- Keeps water out between a motor's cast connection box and the flat on its housing.
- Datum: centre of the box's foot, 66 mm long (x) by 70 mm wide (y). The housing's flat band is 61 mm wide.
- The box stands on four corner lands, 1 mm high, which begin at x = ±19.5 and y = ±18.5. Between them the gap is 1 mm.
- M4 screws pass through the lands at x = ±23.5, y = ±22.5.
- The box's opening runs from x = −17.5 to 25.5. It is 43 mm wide between x = −8 and 14, and 27 mm wide in front of x = 15.5.
- Housing at up to 100 °C; hosed down.
- 1,500 a year.

The lands take up the corners, so what is left for the seal is a cross: one bar 64 × 36 mm and one 38 × 59 mm, with the box's opening cut from the middle. Each bar stops 0.5 mm short of the lands, so no foam gets under them and spoils the metal contact. The 59 mm bar stays on the 61 mm band.

The narrowest place, between the opening and a land's inner corner, is still about 4 mm wide. The screws all lie outside the foam, so it needs no holes.

It is closed-cell EPDM foam, which stands the housing's 100 °C and soaks up no water, 1.5 mm thick and squeezed to 1 mm. Polyethylene foam would soften at that heat and lose its squeeze. A steel-rule die cuts the whole outline in one stroke.

CAD program (OpenSCAD, mm):

```openscad
// Box gasket.

$fn = 96;

GASKET_T = 1.5;
GASKET_PLAY = 0.5;
BAND_W = 61;
FOOT_L = 66;
BOX_LAND_X = 19.5;
BOX_LAND_Y = 18.5;
BOX_FACE = 38;
BOX_FACE_T = 12.5;
eps = 0.01;

BOX_ROOM = [[-17.5, 9.5], [-12, 11.5], [-8, 21.5], [14, 21.5], [15.5, 13.5], [BOX_FACE - BOX_FACE_T, 13.5]];

// A rounded outline from the points of its +Y side.
module mirrored_outline(side, radius) {
    offset(r = -radius) offset(delta = radius)
        offset(r = radius) offset(delta = -radius)
            both_flanks(side);
}

module both_flanks(side) {
    polygon(concat(
        [for (p = side) [p[0], -p[1]]],
        [for (i = [len(side) - 1 : -1 : 0]) side[i]]
    ));
}

module rounded_rectangle(length, width, radius) {
    offset(r = radius)
        square([length - 2 * radius, width - 2 * radius], center = true);
}

module gasket() {
    difference() {
        linear_extrude(GASKET_T) {
            rounded_rectangle(FOOT_L - 2, 2 * (BOX_LAND_Y - GASKET_PLAY), 2);
            rounded_rectangle(2 * (BOX_LAND_X - GASKET_PLAY), BAND_W - 2, 2);
        }
        translate([0, 0, -eps])
            linear_extrude(GASKET_T + 2 * eps)
                mirrored_outline(BOX_ROOM, 2);
    }
}

gasket();
```
